When a pool cleaner runs into a wall, corner or step, this piece should touch first and roll along it, turning freely round the hose end. It goes by hand onto an acetal nut whose features, measured up the tube's axis from the foot's centre, are a 57 mm shoulder at 343.5, a journal of 49.6 mm narrowing to 48.8 mm at 379, and above it a 43.8 mm crown with a 45.8 mm bead that crests at 384. The body reaches about 110 mm from the axis, and the piece may be up to 400 mm across; owners will set the cleaner down on its rim, some 17 N, and that must not lever it off. It works in sun and chlorine, 30,000 a year.

To meet the wall before a body that reaches 110 mm, the rim is 300 mm across, at least 40 mm clear of it. It is a channel 11 mm wide and 7 mm high, grooved underneath to save material.

Three spokes, each a 3 mm plate on two webs, join it to a 61 mm hub. Two cross ribs tie each pair of webs.

Twelve slit fingers spring out by 0.7 mm over the nut's bead. Over about 16 mm of length that strains them by roughly 1%, easy for PP, which also runs well on wet acetal.

A load at the rim could lever such a snap open. Twelve ribs in the hub therefore stand on the shoulder and lengthen the stiff part of the bearing to 22 mm. A lengthwise push at 150 mm radius then jams the hub as soon as friction exceeds 22 / 300 = 0.07.

The part in CadQuery (millimetres):

```python
"""Deflector ring."""

import math
import cadquery as cq

CORE_DRAFT = 0.6
CORE_SLOPE = math.tan(math.radians(CORE_DRAFT))
PLAY = 0.3  # between mouldings that run or slide on each other
SHOULDER_U = 341
SHOULDER_T = 2.5
JOURNAL_R = 24.8
JOURNAL_U = 379.5
CROWN_R = 21.9
RING_R, RIM_W, RIM_T, RIM_U, RING_WALL = 150, 11, 7, 335, 2.5
HUB_R = 30.5
HUB_U = 364
FINGER_R = 27.4
FINGER_U = 382.5
FINGERS = 12
SLIT = 1.2
RIM_WALL = 3.6  # round the groove under the rim
GUIDES, GUIDE_T, HUB_PLAY = 12, 1.6, 0.25  # ribs in the hub run on the journal and stand on the shoulder: a load on the rim locks it there, and can't lever it off
SPOKES = 3
SPOKE_T = 3
WEB_T, WEB_Y = 2.2, 4  # two webs under each spoke
CROSS_RIBS, CROSS_RIB_T = (64, 92), 1.8  # r of the ribs between the webs
SPOKE_TOP = [(29, 363.8), (88, 357), (141, 340)]  # r, u
SPOKE_PLAN = [(20, 22), (45, 13), (78, 8.5), (112, 7.5), (131, 9), (143, 17)]  # r, half width
WEB_EDGE = [(29, 349), (78, 346.5), (140.5, 336.5)]  # r, u
LIP_BORE = CROWN_R + PLAY  # the tips of the deflector's fingers


def turned(profile):
    """A solid of revolution about z through the points (r, z)."""
    return cq.Workplane("XZ").polyline(profile).close().revolve(360, (0, 0, 0), (0, 1, 0))


def drafted(x0, x1, width, z0, z1, slope):
    """A block, centred on y = 0, that widens by slope from z0 toward z1."""
    growth = 2 * slope * abs(z1 - z0)
    return (
        cq.Workplane("XY", origin=((x0 + x1) / 2, 0, z0))
        .rect(x1 - x0, width)
        .workplane(offset=z1 - z0)
        .rect(x1 - x0 + growth, width + growth)
        .loft(ruled=True)
    )


def around(body, count, start=0):
    """Copies of the body, evenly turned about z."""
    shape = body.val()
    return cq.Workplane("XY").polarArray(0, start, 360, count).eachpoint(lambda loc: shape.moved(loc))


def journal_r(u):
    return JOURNAL_R - CORE_SLOPE * (u - SHOULDER_U - SHOULDER_T)


def hub_bore():
    """(r, u) from the fingers' tips down to the hub's skirt."""
    top, low, under = journal_r(JOURNAL_U) + HUB_PLAY, HUB_U - SPOKE_T, JOURNAL_U + 2 * PLAY
    return [(LIP_BORE, FINGER_U), (LIP_BORE + 0.02, FINGER_U - 1), (LIP_BORE + 1, under), (top - 0.5, under), (top, under - 0.5), (journal_r(low) + HUB_PLAY, low), (HUB_R - RING_WALL - 0.6, low)]


low, inner = SHOULDER_U + SHOULDER_T, RING_R - RIM_W

# a channel, open underneath
groove = (
    cq.Workplane("XZ")
    .moveTo(RING_R - RIM_W / 2, RIM_U - 0.5)
    .ellipse(RIM_W / 2 - RIM_WALL, RIM_T - RIM_WALL + 0.3)
    .revolve(360, (0, 0, 0), (0, 1, 0))
)
rim = (
    turned([(inner + 0.1, RIM_U), (RING_R, RIM_U), (RING_R - 0.3, RIM_U + RIM_T), (inner + 0.1, RIM_U + RIM_T), (inner, RIM_U + SPOKE_T)])
    .edges(">Z").edges(cq.selectors.RadiusNthSelector(-1)).fillet(5.5)
    .edges(">Z").edges(cq.selectors.RadiusNthSelector(0)).fillet(3.5)
    .cut(groove)
)

# hub, and the collar of fingers that snaps over the top fitting
hub = turned([(HUB_R - RING_WALL - 0.4, low), (HUB_R, low), (HUB_R + 0.2, HUB_U - SPOKE_T), (HUB_R, HUB_U), (FINGER_R, HUB_U), (FINGER_R - 0.4, FINGER_U - 0.8), (FINGER_R - 1.2, FINGER_U), *hub_bore()])

top = HUB_U - SPOKE_T + 1
sleeve = turned([(JOURNAL_R + HUB_PLAY + 0.5, low), (HUB_R - 1, low), (HUB_R - 1, top), (journal_r(top) + HUB_PLAY + 0.05, top), (JOURNAL_R + HUB_PLAY + 0.05, low + 0.8)])
guide = sleeve.intersect(drafted(CROWN_R, HUB_R, GUIDE_T, low - 1, HUB_U, CORE_SLOPE))

spoke_bottom = [(r, u - SPOKE_T) for r, u in SPOKE_TOP]
arch = (
    cq.Workplane("XZ")
    .moveTo(*SPOKE_TOP[0])
    .threePointArc(SPOKE_TOP[1], SPOKE_TOP[2])
    .lineTo(*spoke_bottom[2])
    .threePointArc(spoke_bottom[1], spoke_bottom[0])
    .close()
    .revolve(360, (0, 0, 0), (0, 1, 0))
)
plan = (
    cq.Workplane("XY", origin=(0, 0, RIM_U))
    .moveTo(SPOKE_PLAN[0][0], 0)
    .lineTo(*SPOKE_PLAN[0])
    .spline(SPOKE_PLAN[1:], includeCurrent=True)
    .lineTo(RING_R, 0)
    .mirrorX()
    .extrude(FINGER_U - RIM_U)
)
spoke = arch.intersect(plan)

under = [(r, u - SPOKE_T / 2) for r, u in SPOKE_TOP]
side = (
    cq.Workplane("XZ")
    .moveTo(*WEB_EDGE[0])
    .spline(WEB_EDGE[1:], includeCurrent=True)
    .lineTo(*under[2])
    .threePointArc(under[1], under[0])
    .close()
    .extrude(WEB_Y, both=True)
)
web = side.intersect(drafted(0, RING_R, WEB_T, HUB_U, RIM_U, -CORE_SLOPE))
spoke = spoke.union(web.translate((0, WEB_Y, 0))).union(web.translate((0, -WEB_Y, 0)))

between_webs = side.translate((0, 0, 0.5))
for r in CROSS_RIBS:
    spoke = spoke.union(between_webs.intersect(drafted(r - CROSS_RIB_T / 2, r + CROSS_RIB_T / 2, 4 * WEB_Y, HUB_U, RIM_U, -CORE_SLOPE)))

slit = drafted(CROWN_R, HUB_R, SLIT, HUB_U + 2, FINGER_U + 1, CORE_SLOPE)

result = (
    hub.union(around(guide, GUIDES))
    .union(rim)
    .union(around(spoke, SPOKES))
    .cut(around(slit, FINGERS, 180 / FINGERS))
)
```
